The fork joins a robot's forearm to its tilting head. Datum: tilt axis, middle plane; x forward, z up, mm.

- Forearm, x −270: pilot 132, eight M8 on 150 from 22.5°, 6 mm dowel at z 75.
- Head: 86 wide at its hubs, elsewhere 107; swings −125° to +120°.
- Per cheek: bearing 70×90×10, outer face 62 out; seal 65×80×7 inside it.
- Shafts at x −124.1, both cheeks: bearings 17×35×10, outer faces 62 out. Right: seal 22×35×7.
- Left: oil, gears, 8 mm idler pin at (−86.6, −18.1). Right: dry belt, roller screw M6 at (−69, 22.5).
- Motor plate, x −176: 132 across, M5 at y ±12, z ±46, dowel z −48. Oil before it, dry motors behind.
- Covers 78 out: M5 and dowels.
- Load: 40 kg, 285 forward, 5 g.
- 1,500 yearly.

This casting hangs at the end of the arm, where each kilogram loads every joint behind it, so it is A356, cast round cores. All seats in a cheek are cut in one clamping, which keeps its shafts parallel.

The neck is a tube, bored to 132 mm for the motors, with about 9 mm of wall at its sides. At the forearm joint the load brings 40 × 49 × 0.555 = 1,090 Nm, about 8 MPa.

Between the hubs the gap is 88 mm, 1 mm clear of the head on each side. Elsewhere it opens to 110 mm for the head's wider part, which leaves 7 mm under the gear pocket at mid-height and, with the draft, 5.6 mm at its top and bottom. The idler pin and the roller screw need more depth than that. A pad on each cheek's inner face brings the metal there to 18 mm, so both holes stay blind and can't leak. Part of the pin's hole lies over the oil room, where the metal is 13 mm and the drill's point stops 0.9 mm short; a break there would only join oil to oil.

Two 8 mm ways join the left cheek's oil to the room in front of the motor plate. The dry motor bay gets a vent.

CAD program (CadQuery, mm):

```python
"""Wrist fork."""

import math

import cadquery as cq

PITCH = {3: 0.5, 4: 0.7, 5: 0.8, 6: 1, 8: 1.25, 10: 1.5, 12: 1.75, 16: 2}
SNUG = 0.01
BACKLASH = 0.06
NOTCH = 4


def facing(origin, normal, x_dir):
    return cq.Plane(origin, x_dir, normal)


def front(x, y=0, z=0):
    """A face that looks along +x; its sketch has (y, z)."""
    return facing((x, y, z), (1, 0, 0), (0, 1, 0))


def back(x, y=0, z=0):
    """A face that looks along -x; its sketch has (-y, z)."""
    return facing((x, y, z), (-1, 0, 0), (0, -1, 0))


def left(y, x=0, z=0):
    """A face that looks along +y; its sketch has (x, -z)."""
    return facing((x, y, z), (0, 1, 0), (1, 0, 0))


def right(y, x=0, z=0):
    """A face that looks along -y; its sketch has (x, z)."""
    return facing((x, y, z), (0, -1, 0), (1, 0, 0))


def polar(r, angle, x=0, y=0):
    return x + r * math.cos(math.radians(angle)), y + r * math.sin(math.radians(angle))


def ring(d, count, start=0):
    return tuple(polar(d / 2, start + 360 * k / count) for k in range(count))


def grid(xs, ys):
    return tuple((x, y) for x in xs for y in ys)


def disc(d, x=0, y=0):
    return [(x, y, d / 2)]


def oblong(x0, x1, y0, y1, r):
    return [(x1 - r, y0 + r, r), (x1 - r, y1 - r, r), (x0 + r, y1 - r, r), (x0 + r, y0 + r, r)]


def grown(outline, by):
    return [(x, y, r + by) for x, y, r in outline]


def housing_bore(bearing):
    return bearing[1] - SNUG  # M7


def centres(pinion, wheel, play):
    """A mesh that is set by an eccentric stands closer, by what takes its play down to the one given."""
    return pinion[0] * (pinion[1] + wheel[1]) / 2 - (BACKLASH - play / 2) / math.tan(math.radians(20))


FOREARM = 1270
DRAIN_D = 8
STOCK = 3
OIL_GASKET = 0.5
SHIM = 0.5
SET_PLAY = (0.08, 0.07)  # of the idler's mesh with the final wheel, and of its mesh with the crown pinion; it takes 0.1 of runout, and is set at the tightest place of a turn
STEM_D = 8
WRIST_X = 1000
WRIST_FLANGE = (166, 14)
WRIST_BORE = 132
WRIST_BOLTS, WRIST_DOWEL = (8, 35, ring(150, 8, 22.5)), (0, 75)  # bolts: d, length, spots
NECK_X = WRIST_X - FOREARM
CHEEK = [(0, 0, 96), (-112, 0, 54)]
NECK_ROWS = [(-240, 150, 150, 71), (-205, 150, 146, 60), (-165, 151, 146, 46), (-105, 151, 156, 36), (-40, 150, 172, 30)]  # x, width, height, corner
FORK_GAP = 44
CHEEK_FLOOR = 62
BELT_FLOOR = 70
CHEEK_FACE = 78
THROAT_R = 46.5
WIDE_GAP, FORK_HUB = 55, [(0, 0, 56), (-84, 0, 8)]  # outside the hubs the fork's gap opens for the head's wider part
FORK_PAD = oblong(-100, -61, -30, 30, 8)  # between hub and throat, round the idler's pin and the belt roller's screw
NECK_VENT, NECK_OIL = right(-74, -215), [facing((-152, 0, 70 * s), (0, 0, s), (1, 0, 0)) for s in (1, -1)]  # the motor bay breathes; the oil room before the motor plate has a plug above and below
CROWN_PINION, IDLER_WHEEL = (1.25, 16, 78, 87.5, 0.2), (1.25, 52, 79, 86.9, -0.2)  # module, teeth, z0, z1, shift
IDLER_PINION, FINAL_WHEEL = (1.5, 17, 63, 79, 0.3), (1.5, 100, 63, 77, -0.3)
IDLER_ANGLE = 168
PIN_THROW = 0.8
PIN_TURN = 10
IDLER_AT, CROWN_REACH = polar(centres(IDLER_PINION, FINAL_WHEEL, SET_PLAY[0]), IDLER_ANGLE), centres(CROWN_PINION, IDLER_WHEEL, SET_PLAY[1])
PIN_AT, CROWN_ANGLE = polar(-PIN_THROW, PIN_TURN, *IDLER_AT), 180 + math.degrees(math.asin(IDLER_AT[1] / CROWN_REACH))
CROWN_X = polar(CROWN_REACH, CROWN_ANGLE, *IDLER_AT)[0]
ROLLER_AT = (-72, 22.5)
ROLLER_THROW = 3
ROLLER_BOLT = (6, 25, [(ROLLER_THROW, 0)])
CHEEK_POCKET = [(0, 0, 79), (CROWN_X, 0, 22)]
SIDE_BOLTS = (5, 20, tuple(polar(87, a) for a in (-105, -63, -21, 21, 63, 105)) + grid([-72], [-65, 65]) + grid([-138], [-36, 36]))
SIDE_DOWELS = grid([-156, 87], [0])
OIL_WAYS = grid([CROWN_X + 15], [-23, 23])
MOTOR_PLATE_X = -176
PLATE_BOLTS, PLATE_DOWEL = (5, 20, grid([-12, 12], [-46, 46])), (0, -48)
B6003 = (17, 35, 10)  # bore, outside, width
B61814 = (70, 90, 10)
TILT_SEAL = (65, 80, 7)  # shaft, outside, width


def corners(outline):
    """Start, middle and end of each arc of an outline."""
    normals = [math.degrees(math.atan2(b[1] - a[1], b[0] - a[0]) - math.acos((a[2] - b[2]) / math.dist(a[:2], b[:2])))
               for a, b in zip(outline, outline[1:] + outline[:1])]
    arcs = []
    for (x, y, r), before, after in zip(outline, normals[-1:] + normals, normals):
        turn = (after - before) % 360
        arcs.append([polar(r, before + turn * share, x, y) for share in (0, 0.5, 1)])
    return arcs


def sketch_of(outline, at, z=0):
    plane = cq.Workplane(at).workplane(offset=z)
    if len(outline) == 1:
        x, y, r = outline[0]
        return plane.moveTo(x, y).circle(r)
    (start, middle, end), *others = corners(outline)
    path = plane.moveTo(*start).threePointArc(middle, end)
    for start, middle, end in others:
        path = path.lineTo(*start).threePointArc(middle, end)
    return path.close()


def prism(outline, z0, z1, at):
    return sketch_of(outline, at, z0).extrude(z1 - z0)


def rod(d, z0, z1, at):
    return prism(disc(d), z0, z1, at)


def lofted(sections):
    """A solid through (outline, place) sections."""
    return cq.Workplane(obj=cq.Solid.makeLoft([sketch_of(*s).val() for s in sections]))


def revolved(points, at):
    """A solid from (radius, z) points, turned about the normal of its place."""
    return cq.Workplane(cq.Plane(at.origin, at.xDir, -at.yDir)).polyline(points).close().revolve(360, (0, 0), (0, 1))


def boss(d, z0, z1, at, draft=2):
    """A drafted pad that has the outline at z1 and widens toward z0."""
    wide = d / 2 + abs(z1 - z0) * math.tan(math.radians(draft))
    return revolved([(0, z0), (wide, z0), (d / 2, z1), (0, z1)], at)


def bore(at, d, depth, lead):
    return revolved([(0, -depth), (d / 2, -depth), (d / 2, -lead), (d / 2 + lead, 0), (0, 0)], at)


def drill_depth(d, depth, kind):
    """How deep the drill's full diameter goes under a thread or a reamed hole."""
    return depth + {"tap": 2.5 * PITCH.get(d, 0), "ream": 0.6, "drill": 0}[kind]


def drill_size(d, kind):
    return {"tap": round(d - PITCH.get(d, 0) + 0.01, 1), "ream": d - 0.2, "drill": d}[kind]


def holes(at, spots, d, depth, kind="drill"):
    r, deep = drill_size(d, kind) / 2, drill_depth(d, depth, kind)
    points = [(0, -deep - r * math.tan(math.radians(20))), (r, -deep), (r, -depth), (d / 2, -depth), (d / 2, 0), (0, 0)]
    hole = revolved(list(dict.fromkeys(points)), cq.Plane.XY()).val()
    return cq.Workplane(at).pushPoints(spots).eachpoint(lambda spot: hole.moved(spot), True)


def tapped(at, bolts, depth):
    d, _, spots = bolts
    return holes(at, spots, d, depth, "tap")


def sync_notch(at, r0, r1, depth=3):
    """Along +x. Each joint has one on either link: a gauge plate drops into both only where the axis stands at zero"""
    return prism([(r1, 0, NOTCH / 2), (r0, 0, NOTCH / 2)], -depth, 0, at)


def drafted(x, y, r):
    """A rounded rectangle of these half sizes whose sides fall away from a parting at y = 0."""
    inset = x - r - (y - r) * math.tan(math.radians(2.5))
    return [(inset, r - y, r), (x - r, 0, r), (inset, y - r, r), (-inset, y - r, r), (r - x, 0, r), (-inset, r - y, r)]


def gap_section(waist, mouth):
    return cq.Workplane("YZ").polyline([(waist, 0), (mouth, 110), (-mouth, 110), (-waist, 0), (-mouth, -110), (mouth, -110)]).close()


def fork_gap():
    """The room between the cheeks: it opens upward and downward, is narrower between the hubs, and ends in the throat's ridge."""
    return (
        gap_section(WIDE_GAP, WIDE_GAP + 2).extrude(170, both=True)
        .cut(prism(FORK_HUB, -60, 60, right(0)))
        .cut(prism(FORK_PAD, -60, 60, right(0)))
        .union(gap_section(FORK_GAP - STOCK, FORK_GAP).extrude(170, both=True))
        .cut(prism([(CROWN_X, 0, THROAT_R), (-232, 130, 50), (-232, -130, 50)], -60, 60, right(0)))
    )


def fork_body():
    r = WRIST_FLANGE[0] / 2
    neck = lofted([(drafted(width / 2, height / 2, corner), front(x)) for x, width, height, corner in NECK_ROWS])
    flange = (
        revolved([(0, NECK_X - STOCK), (r, NECK_X - STOCK), (r, NECK_X + 34), (r - 16, NECK_X + 56), (0, NECK_X + 56)], front(0))
        .edges(cq.selectors.NearestToPointSelector((NECK_X + 34, 0, 0)))
        .fillet(10)
    )
    cheeks = lofted([(grown(CHEEK, by), left(y)) for y, by in ((-CHEEK_FACE - 8, -0.8), (0, 2.5), (CHEEK_FACE + 8, -0.8))])
    # draft on the cover faces
    draft = (
        cq.Workplane("YZ", origin=(-190, 0, 0))
        .polyline([(CHEEK_FACE + 5, 0), (CHEEK_FACE + 2, -110), (100, -110), (100, 110), (CHEEK_FACE + 2, 110)])
        .close()
        .extrude(300)
    )
    return neck.union(flange).union(cheeks).cut(draft).cut(draft.mirror("XZ")).cut(fork_gap())


def fork_room():
    room = (
        prism([(CROWN_X, 0, 40.5), (MOTOR_PLATE_X - 8, 32.5, 8), (MOTOR_PLATE_X - 8, -32.5, 8)], -49, 49, right(0))
        .cut(revolved([(57, NECK_X), (70, NECK_X), (70, MOTOR_PLATE_X + 22), (57, MOTOR_PLATE_X + 8)], front(0)))  # land for the gasket
        .union(rod(WRIST_BORE - 6, NECK_X - STOCK - 1, MOTOR_PLATE_X - STOCK, front(0)))
    )
    for side in (left(0), right(0)):
        room = (
            room.union(prism(grown(CHEEK_POCKET, -STOCK), CHEEK_FLOOR + STOCK, CHEEK_FACE + 6, side))
            .union(rod(TILT_SEAL[1] - 2 * STOCK, -1, CHEEK_FACE, side))
        )
    return room.cut(boss(46, CHEEK_FLOOR, BELT_FLOOR + STOCK, right(0, CROWN_X)))


fork = fork_body().cut(fork_room())

# joint face, motor room and the holes round them
neck, ledge = back(NECK_X), back(MOTOR_PLATE_X + OIL_GASKET)
fork = (
    fork.cut(rod(WRIST_FLANGE[0] + 4, 0, 4, neck))
    .cut(bore(neck, WRIST_BORE, MOTOR_PLATE_X + OIL_GASKET - NECK_X, lead=1))
    .cut(tapped(neck, WRIST_BOLTS, 21))
    .cut(holes(neck, [WRIST_DOWEL], 6, 8.5, "ream"))
    .cut(tapped(ledge, PLATE_BOLTS, 11.5))
    .cut(holes(ledge, [PLATE_DOWEL], 6, 8, "ream"))
)

# vent and oil plugs, with their seats
fork = fork.cut(rod(20, 0, 8, NECK_VENT)).cut(rod(10, -12, 0, NECK_VENT))
for at in NECK_OIL:
    fork = (
        fork.cut(rod(20, 0, 10, at))
        .cut(holes(at, [(0, 0)], DRAIN_D, 36))
        .cut(holes(at, [(0, 0)], 10, 10, "tap"))
    )

# cover faces, gear pockets and bearing seats
for face, floor, first, level in (
    (left(CHEEK_FACE), left(CHEEK_FLOOR), left(CHEEK_FLOOR, CROWN_X), CHEEK_FLOOR),
    (right(-CHEEK_FACE), right(-CHEEK_FLOOR), right(-BELT_FLOOR, CROWN_X), BELT_FLOOR),
):
    fork = (
        fork.cut(prism(grown(CHEEK, 3), 0, 7, face))
        .cut(prism(CHEEK_POCKET, level - CHEEK_FACE, 0, face))
        .cut(rod(TILT_SEAL[1], -(CHEEK_FLOOR - FORK_GAP + 6), 0, floor))
        .cut(bore(floor, housing_bore(B61814), B61814[2] + SHIM, lead=0.5))
        .cut(rod(B6003[1] - 2.4, 48 - level, 0, first))
        .cut(bore(first, housing_bore(B6003), level - CHEEK_FLOOR + B6003[2], lead=0.5))
        .cut(tapped(face, SIDE_BOLTS, 10.5))
        .cut(holes(face, SIDE_DOWELS, 6, 8, "ream"))
    )

# floor of the gear pocket, idler pin and oil ways
fork = (
    fork.cut(prism(grown(CHEEK_POCKET, -6), 0, STOCK + 0.5, left(CHEEK_FLOOR)))
    .cut(holes(left(CHEEK_FLOOR), [PIN_AT], STEM_D, 10.5, "ream"))
    .cut(cq.Workplane(left(CHEEK_FLOOR + STOCK)).pushPoints(OIL_WAYS).circle(DRAIN_D / 2).extrude(-17))
)

# faces for the seal and round the trunnion, roller seat and screw
fork = (
    fork.cut(prism([(8, 0, 24), (0, 0, 20.5)], 0, STOCK + 0.5, right(-BELT_FLOOR, CROWN_X)))
    .cut(rod(100, 0, STOCK + 0.5, right(-CHEEK_FLOOR)))
    .cut(rod(27, 0, STOCK + 0.5, right(-CHEEK_FLOOR, *ROLLER_AT)))
    .cut(tapped(right(-CHEEK_FLOOR, *ROLLER_AT), ROLLER_BOLT, 12.5))
)

# inner faces of the fork
reach = FORK_HUB[0][2] + 2
fork = fork.cut(prism(oblong(CROWN_X + THROAT_R + 2, 72, -FORK_GAP, FORK_GAP, 11), -reach, reach, cq.Plane.XY()))

fork = fork.cut(sync_notch(facing((0, 0, CHEEK[0][2] + 2), (0, 0, 1), (0, -1, 0)), WIDE_GAP - 1, WIDE_GAP + 8, 4))

result = fork
```
